Where a drone's arm folds, its electric leads cross the hinge and wrap round the pin. Something must guide them there.

- Datum: the pin's axis. The pin is 12 mm thick.
- Two power leads of 7 mm and a signal lead of 4 mm come through a window that reaches from 14 to 36 mm beside the pin. A plug holds their middles 21 mm beside its axis.
- The arm turns 128°. Open, it points 38° off the leads' way through the window, away from the pin. The power leads may not bend tighter than 20 mm at their middle, and nothing may chafe them.
- The arm's two ears leave 38 mm of height around the pin. The nearest wall is 24 mm from its axis, and runs into both ears in rounds of 8.5 mm.
- The leads only rest against it; it carries no other load.
- Rain gets in, at -10 to 40 °C.
- 1200 a year, fitted as the pin goes in.

A bare 12 mm pin would bend the power leads to 6 + 3.5 = 9.5 mm. A rim of 35 mm brings that to 21 mm, and to 20.7 mm at its drafted end. The rim also lies just where the leads pass through the window, so they come straight on to it. When the arm is open they bend 38° away from the rim, with room for a radius of 30 mm.

It turns on the pin with 0.2 mm of play at its narrow end and 0.8 mm at the other, where the draft widens the bore, and follows the leads instead of rubbing them. PA6 runs on steel without grease. At 36 mm high it has 1.8 mm of play between the ears, as the rim's lower edge meets the round at the wall 0.2 mm above the ear.

A solid roller would be slow to cool and would sink. I mould a rim with a 1.6 mm wall and a hub whose wall grows from 1.3 to 1.9 mm, joined by a web at one end only. Everything opens the other way, with 0.5° of draft, so a plain two-part mould makes it. The rim's edge at the web is rounded by 1.5 mm for the leads.

The part in FreeCAD (millimetres):

```python
"""Cable roller. A hub and a rim, which a web joins at the top."""

import math
import FreeCAD as App
import Part
from FreeCAD import Vector

PIN_D = 12
ROLLER_D, ROLLER_L, ROLLER_WALL, ROLLER_PLAY, ROLLER_DRAFT = 35, 36, 1.6, 0.2, 0.5  # the leads of a folded arm lie round it, on three diameters' radius


def outline(points):
    """A flat face through corners (x, z), or (x, z, radius) where a corner is rounded."""
    spots, corners = [Vector(p[0], 0, p[1]) for p in points], []
    for k, (p, here) in enumerate(zip(points, spots)):
        if len(p) < 3 or p[2] <= 0:
            corners.append([here])
            continue
        back, on = (spots[k - 1] - here).normalize(), (spots[(k + 1) % len(spots)] - here).normalize()
        half = back.getAngle(on) / 2
        corners.append([here + back * (p[2] / math.tan(half)), here + (back + on).normalize() * (p[2] / math.sin(half) - p[2]), here + on * (p[2] / math.tan(half))])
    edges = []
    for corner, following in zip(corners, corners[1:] + corners[:1]):
        if len(corner) == 3:
            edges.append(Part.Arc(*corner).toShape())
        if (following[0] - corner[-1]).Length > 1e-6:
            edges.append(Part.LineSegment(corner[-1], following[0]).toShape())
    return Part.Face(Part.Wire(edges))


def turn(profile):
    """Revolves a half section (radius, z) about z."""
    return outline(profile).revolve(Vector(0, 0, 0), Vector(0, 0, 1), 360)


ROLLER_TAPER = ROLLER_L * math.tan(math.radians(ROLLER_DRAFT))

bore, rim, web = (PIN_D + ROLLER_PLAY) / 2, ROLLER_D / 2, ROLLER_L - ROLLER_WALL
hub, inside = bore + ROLLER_WALL, rim - ROLLER_WALL
roller = turn([(bore + ROLLER_TAPER, 0), (hub, 0), (hub + ROLLER_TAPER, web, 0.8), (inside - ROLLER_TAPER, web, 0.8), (inside, 0), (rim, 0), (rim - ROLLER_TAPER, ROLLER_L, 1.5), (bore, ROLLER_L)])

result = roller
Part.show(result)
```
